Beside a robot's wrist, a hose holder must stand clear of the moving hand. This part carries it.
- Root: stands square on the face of an 8 mm steel bracket, joined for good.
- Holder: a bought clamp for a 30 mm round bar or tube, 36 mm wide, normally centred 192 mm from the bracket's face. The fitter slides and turns it to aim the hose, and needs some 15 mm more outward.
- Hose pull: up to 150 N in any direction.
- It should hardly yield, and add little weight to the wrist.
- Indoors, must not rust; hands and hoses touch its free end.
- 800 a year.

The clamp settles the outside: 30 mm, round and smooth over the whole length. A tube with a 3 mm wall is enough. With the full 150 N at the clamp, the root bends with 150 × 0.192 = 29 N m, which is 18 MPa, and the clamp moves by 0.07 mm. A solid bar would weigh nearly three times as much and gain nothing useful.

The clamp's outer edge normally stands at 210 mm. A length of 230 leaves 20 mm to slide it outward.

Mild steel S235 welds readily to the bracket, and the wall is thick enough for a plain fillet weld. The tube is sawn square and needs no other cut. Tumbling takes the burrs off both ends before welding. Tube and bracket are zinc plated together, hung with the open end down so that the bath runs out. The bracket shuts the other end, so the zinc reaches little further into the bore than its width of 24 mm; the rest stays bare and can rust. The open tube as drawn misses that need: once it is rinsed and dried, a ribbed plastic plug for a 30 x 3 tube must close the free end, with a head no wider than 30 mm, so that the clamp still slides on.

The model, in CadQuery:

```python
"""Hose arm."""

import cadquery as cq

HOSE_ARM_D = 30
HOSE_ARM_L = 230
TUBE_WALL = 3

result = (
    cq.Workplane("XY")
    .circle(HOSE_ARM_D / 2)
    .circle(HOSE_ARM_D / 2 - TUBE_WALL)
    .extrude(HOSE_ARM_L)
)
```
